- Middle segment of a drone's left wing, x = 307 to 444 mm from the centre line. y aft from the nose, z up. Chord y = 283 to 486 inboard, 292 to 472 outboard.
- Spars at (y, z): 10 diameter at (315, 4), ending at x = 399; 6 at (350, 4.5), right through.
- Pins: 5 × 5 from inboard at (405, 4.5); 3 × 3 from outboard at (319, 3.5).
- Motor boom (15 N thrust) in the inner front corner: half width 24 at the leading edge, 15 at y = 326, with a key at y = 292 to 303, z = 0 to 3. The key's outer face runs straight aft at x = 329, so it stands 2.3 out of the boom's tapering side at y = 303.
- Aileron hinge: y = 432 to 421, z = 3, ±20°; leaves 20 × 20 × 0.3 at x = 337 and 407.
- Servo, 23 × 12, lugs 32, from below: shaft spanwise at (383, 4.6), arm at x = 445. Its cover's M3 screws: (x, y) = (430, 398), (426, 358).
- Leads pass at y = 333.5 and 377. The boom's leads enter from below, just behind the boom, at y = 326 to 343 and out to x = 311.
- Lift 11 N, plus 15 N and 1.6 N m from outboard. 100 a year.

The spars carry the bending, so the skin only has to hold its shape: 0.8 mm of foamed PLA. An upright web stands at each spar line and at the inboard pin.

The segment stands on its outer rib, 0.9 mm thick, while printing. The open inner end thickens to a 2.4 mm glue land. The main spar's sleeve closes in a cone just past x = 400, which stops the loose spar and prints without support.

Beside the boom the wall is about 2.6 mm thick, with a groove for its key, behind which 0.8 mm is left at the thinnest. This is where the motor's thrust enters the wing.

The servo's pocket opens downward and ends in a slope. Next to the outer rib a block about 20 mm along the span and 48 along the chord is filled, to seat the servo's lugs and the cover's two threaded inserts. Behind, a cove clears the aileron by 1 mm, and webs with sloping ends hold the hinge leaves in 0.6 mm slots.

The model, in CadQuery:

```python
"""Wing 2 left."""

import math
import cadquery as cq

SKIN = 0.8
RIB = 0.9
EDGE = 0.8
PLAY, GLUE, GAP = 0.15, 0.1, 1.0  # a side: sliding fits, glue lines, round the control surfaces
INSERT_D = 4.0
INSERT_HOLE = 6.5
SPIGOT_D = 3
LAND = 2.4
ROOT_X = 150
BOOM_X = 307
SEAM_X = 444
TIP_X = 579
ROOT_LE, ROOT_TE, TIP_LE, TIP_TE = 273, 501, 301, 459
WING_FOIL = {1: (0.16, 0.29, 0.14, 0.17), -1: (-0.096, -0.04, -0.042, -0.047)}  # Eppler 205, shape weights above and below
PLATE = 2  # each root plate
MAIN_SPAR, REAR_SPAR, OUTER_SPAR = (315, 4, 10, 800), (405, 4.5, 8, 600), (350, 4.5, 6, TIP_X - ROOT_X - PLATE)  # y, z, diameter, length of the channel; the outer spar lies unglued between root plate and tip
SEAM_PILOT = (*REAR_SPAR[:2], 5, 2 * (BOOM_X + 5))
FRONT_WEB = 319
SEAM_PIN = (FRONT_WEB, 3.5)
WAYS, WAY_Z, WAY_SIZE = (333.5, 377), 4, (20, 8)  # cable ways through the ribs
AILERON_END, AILERON_Y, HINGE_Z, AILERON_HORN_X = 555, (432, 412), 3, 448.5
AILERON_LEAVES = (-112, -42, 78)  # along the hinge from the horn
AILERON_SERVO = (-38, 1.6)
COVER_X, COVER_Y, COVER_T, COVER_SCREWS = (-43, 7), (-68, -19.5), 1.0, ((-17, -23.5), (-17, -64))  # servo cover, from the horn
LEAF = (20, 20, 0.3)
LEAF_SLOT = 0.6
BOOM_MID = 304.5
SADDLE_Y, SADDLE_W = 326, (48, 30)
SEAT_WALL, KEY_Y, KEY_Z = 2.8, (292, 303), (0, 3)  # the wing's wall round the saddle; keys that set the boom's height in it
GROOVE = (14, 4.5)
SERVO_W = 12
SERVO_LUGS = (-10.25, 21.75)
SERVO_DEPTH = 16
ARM = (10.8, 12.3)
SIDES = (1, -1)
ALL = (-1200, 1200)


def solve(f, lo, hi):
    """Where f changes its sign between lo and hi."""
    rising = f(hi) > f(lo)
    for _ in range(48):
        mid = (lo + hi) / 2
        lo, hi = (lo, mid) if (f(mid) > 0) == rising else (mid, hi)
    return (lo + hi) / 2


def steps(a, b, n):
    return [a + (b - a) * k / n for k in range(n + 1)]


def weigh(weights, f):
    return sum(w * math.comb(3, i) * f**i * (1 - f) ** (3 - i) for i, w in enumerate(weights))


def foil(weights, f):
    """Height of an aerofoil of chord 1 at the fraction f of its chord."""
    return math.sqrt(f) * (1 - f) * weigh(weights, f)


def wing_shape(x):
    """Leading and trailing edge at x."""
    t = (x - ROOT_X) / (TIP_X - ROOT_X)
    return ROOT_LE + (TIP_LE - ROOT_LE) * t, ROOT_TE + (TIP_TE - ROOT_TE) * t


def foil_cut(x):
    """Points on the wing's section at x."""
    def point(u, side, shift=0.0):
        le, te = wing_shape(x + shift)
        return cq.Vector(x + shift, le + (te - le) * u * u, (te - le) * foil(WING_FOIL[side], u * u) + side * u * u * EDGE / 2)
    return point


def inside(point, u, side, wall):
    """The point of a section's plane that lies wall under the skin."""
    if not wall:
        return point(u, side)
    e, run = 1e-3, point(1, 1) - point(0, 1)
    along = point(min(u + e, 1), side) - point(max(u - e, 0), side)
    normal = along.cross(point(u, side, 0.01) - point(u, side)).normalized()
    flat = cq.Vector(run.x, run.y, 0).normalized()
    inward = (flat * along.z - cq.Vector(0, 0, along.dot(flat))).normalized() * side
    return point(u, side) + inward * (wall / abs(inward.dot(normal)))


def spline(points):
    return cq.Edge.makeSpline(points, parameters=[float(k) for k in range(len(points))])


def section(point, wall=0.0, n=14):
    """The outline of a skin, or of the room inside it, which ends where it gets narrower than EDGE."""
    room = lambda u: inside(point, u, 1, wall).z - inside(point, u, -1, wall).z - EDGE
    lo = solve(room, 0.002, 0.5) if wall and room(0.002) < 0 else 0.002 if wall else 0
    hi = solve(room, 0.5, 1) if wall and room(1) < 0 else 1
    top, low = ([inside(point, u, side, wall) for u in steps(lo, hi, n)] for side in SIDES)
    end = cq.Edge.makeLine(low[-1], top[-1])
    if (top[0] - low[0]).Length < EDGE * 0.4:
        return cq.Wire.assembleEdges([spline(top[:0:-1] + low), end])
    return cq.Wire.assembleEdges([spline(top[::-1]), cq.Edge.makeLine(top[0], low[0]), spline(low), end])


def wing_loft(*sections):
    """A ruled loft through the wing's sections, each given by x and the wall left outside it."""
    return cq.Workplane(obj=cq.Solid.makeLoft([section(foil_cut(x), wall) for x, wall in sections], True))


def wing_z(x, y, side):
    le, te = wing_shape(x)
    return foil_cut(x)(math.sqrt((y - le) / (te - le)), side).z


def prism(plane, points, limits):
    return cq.Workplane(plane).workplane(offset=limits[0]).polyline(points).close().extrude(limits[1] - limits[0])


def block(x, y, z, plane="XY"):
    """A box between two limits on each axis."""
    return prism(plane, [(x[0], y[0]), (x[1], y[0]), (x[1], y[1]), (x[0], y[1])], z)


def about(middle, size):
    return middle - size / 2, middle + size / 2


def grown(limits, by):
    return limits[0] - by, limits[1] + by


def symmetric(points):
    return points + [(-x, y) for x, y in points[::-1] if x]


def hinge_line(x0, x1, ys, x, z):
    """A frame at x on a hinge that runs from x0 to x1: X along it, Y aft."""
    y = ys[0] + (ys[1] - ys[0]) * (x - x0) / (x1 - x0)
    return cq.Location((x, y, z), (0, 0, 1), math.degrees(math.atan2(ys[1] - ys[0], x1 - x0)))


def under_wing(x, y):
    """The aileron's frame, laid against the wing's underside at its point x, y."""
    points = []
    for i, j in ((0, 0), (0.1, 0), (0, 0.1)):
        px, py, _ = (AILERON * cq.Location((x + i, y + j, 0))).toTuple()[0]
        points.append(cq.Vector(px, py, wing_z(px, py, -1)))
    here, out, aft = points
    return cq.Plane(here, out - here, (out - here).cross(aft - here)).location * cq.Location((-x, -y, 0))


ARM_MID = sum(ARM) / 2
AILERON = hinge_line(BOOM_X, AILERON_END, AILERON_Y, AILERON_HORN_X, HINGE_Z)
HINGE = cq.Plane(AILERON)
COVER = under_wing(sum(COVER_X) / 2, sum(COVER_Y) / 2) * cq.Location((0, 0, -COVER_T / 2 - 0.02))


def behind(span, margin):
    """What lies behind the hinge line, for the cove of the fixed part."""
    return block((-400, 400), (-GAP / 2 - margin, 200), (-30, 30), HINGE).intersect(block(span, ALL, ALL))


def leaf_pad(x):
    """A web with sloping ends that holds a leaf's slot."""
    half, deep = LEAF[0] / 2 + 1.3, LEAF[1] / 2 + 1.3
    plane = cq.Plane(AILERON * cq.Location((x, 0, 0)))
    return prism(plane, symmetric([(half + deep, 0), (half, -deep)]), about(0, LEAF_SLOT + 2 * SKIN))


def leaf_slot(x):
    return block(about(x, LEAF[0] + 0.8), about(0, LEAF[1] + 0.6), about(0, LEAF_SLOT), HINGE)


def collar(x):
    """Thickens the skin to a glue land at its open end x."""
    return block((x - 1.5, x + 4.3), ALL, ALL).cut(wing_loft((x - 2, LAND), (x + 1, LAND), (x + 4.5, SKIN / 2)))


def saddle_half(y):
    """Half the saddle's width at y."""
    le = wing_shape(BOOM_X)[0]
    return (SADDLE_W[0] + (SADDLE_W[1] - SADDLE_W[0]) * (y - le) / (SADDLE_Y - le)) / 2


def saddle(grow):
    """The outline of the boom's seat in the leading edge."""
    corners = symmetric([(saddle_half(ROOT_LE) + grow, ROOT_LE), (saddle_half(SADDLE_Y) + grow, SADDLE_Y + grow)])
    return prism("XY", [(BOOM_X + x, y) for x, y in corners], (-30, 30))


def saddle_key(grow):
    """The groove of the key on the outboard side of the saddle."""
    (y0, y1), out = grown(KEY_Y, grow), saddle_half(KEY_Y[0]) + grow
    inner = saddle_half(y1) - 1
    corners = [(out - 0.8, y0 - 0.8), (out, y0), (out, y1), (inner, y1 + out - inner), (inner, y1 - 1)]
    return prism("XY", [(BOOM_X + x, y) for x, y in corners], grown(KEY_Z, grow))


def servo_pocket():
    """The room of an aileron servo, open below, and pointed to print without support."""
    (y0, y1), floor = grown([AILERON_SERVO[0] - y for y in SERVO_LUGS[::-1]], GLUE), -ARM_MID - SERVO_DEPTH - PLAY
    corners = [(4, y0), (4, y1), (floor + 2, y1), (floor - 12.5, y1 - 14.5), (floor - 12.5, y0 + 14.5), (floor + 2, y0)]
    return prism(HINGE, corners, (-12, AILERON_SERVO[1] + SERVO_W / 2 + GLUE))


def spar_sleeve(spar, x0, x1, wall):
    """A spar's hole or sleeve; it ends in a point where a loose spar ends."""
    (y, z, d, length), end = spar, x1 if spar is OUTER_SPAR else min(x1, spar[3] / 2 + PLAY + 2 * wall)
    r = d / 2 + PLAY + wall
    outline = [(x0, 0), (x0, r), (end, r)]
    if end < x1:
        tip = end + d + 2 * wall
        outline += [(tip, 0.1), (tip, 0)]
    else:
        outline += [(end, 0)]
    return cq.Workplane("XY", origin=(0, y, z)).polyline(outline).close().revolve(360, (0, 0, 0), (1, 0, 0))


def seat_lining():
    """The wall round the saddle, outboard of the boom. It grows out of both skins, to print without support."""
    corner = cq.Vector(BOOM_X + saddle_half(SADDLE_Y), SADDLE_Y, MAIN_SPAR[1])
    ahead = cq.Vector(BOOM_X + saddle_half(ROOT_LE), ROOT_LE, MAIN_SPAR[1]) - corner
    side = cq.Plane(corner, ahead.cross(cq.Vector(0, 0, -1)), ahead)
    points = [(-40, 16), (SEAT_WALL + 13, 16), (SEAT_WALL, 0), (SEAT_WALL + 13, -16), (-40, -16)]
    return prism(side, points, (-20, 60)).intersect(block(ALL, (0, SADDLE_Y + 2), ALL))


def make_wing_2_left():
    """A skin on upright webs and spar sleeves, with a rib at the end that it is printed on and a glue land at the other."""
    span = (BOOM_X, SEAM_X)
    reach = grown(span, 2)
    spars = (MAIN_SPAR, OUTER_SPAR, SEAM_PILOT)
    leaves = [x for x in AILERON_LEAVES if span[0] < AILERON_HORN_X + x < span[1]]
    cove = (BOOM_X - 5, AILERON_END + GAP)

    linings = [
        *(block(reach, about(spar[0], SKIN), (-30, 30)) for spar in spars),
        *(spar_sleeve(spar, *reach, SKIN) for spar in spars),
        collar(BOOM_X),
        behind(grown(cove, RIB), SKIN),
        *(leaf_pad(x) for x in leaves),
        block((-ARM_MID - SERVO_DEPTH + 5, 10), COVER_Y, (-20, 20), HINGE),  # of the servo and its cover's inserts
        seat_lining(),
    ]
    room = wing_loft((span[0] - 1, SKIN), (span[1] - RIB, SKIN))
    for lining in linings:
        room = room.cut(lining)

    # cable ways through the rib
    x0, x1 = about(SEAM_X, 2 * RIB + 0.4)
    cable_ways = cq.Workplane("YZ", origin=(x0, 0, 0)).pushPoints([(y, WAY_Z) for y in WAYS]).slot2D(*WAY_SIZE).extrude(x1 - x0)
    cover_inserts = cq.Workplane(cq.Plane(COVER)).pushPoints(COVER_SCREWS).circle(INSERT_D / 2).extrude(COVER_T / 2 + INSERT_HOLE)
    # where the boom's leads enter the wing, behind the saddle
    boom_lead_hole = block(about(BOOM_MID - 3, GROOVE[0] + 6), (SADDLE_Y - 1, WAYS[0] + 10), (-10, 0))
    seam_pin = cq.Workplane("YZ", origin=(SEAM_X - 3.5, *SEAM_PIN)).circle(SPIGOT_D / 2 + GLUE).extrude(4.5)

    cuts = [
        *(spar_sleeve(spar, *reach, 0) for spar in spars),
        behind(cove, 0),
        *(leaf_slot(x) for x in leaves),
        servo_pocket(),
        cable_ways,
        cover_inserts,
        saddle(PLAY),
        saddle_key(PLAY),
        boom_lead_hole,
        seam_pin,
    ]
    segment = wing_loft((span[0], 0), (span[1], 0)).cut(room)
    for cut in cuts:
        segment = segment.cut(cut)
    return segment


result = make_wing_2_left()
```
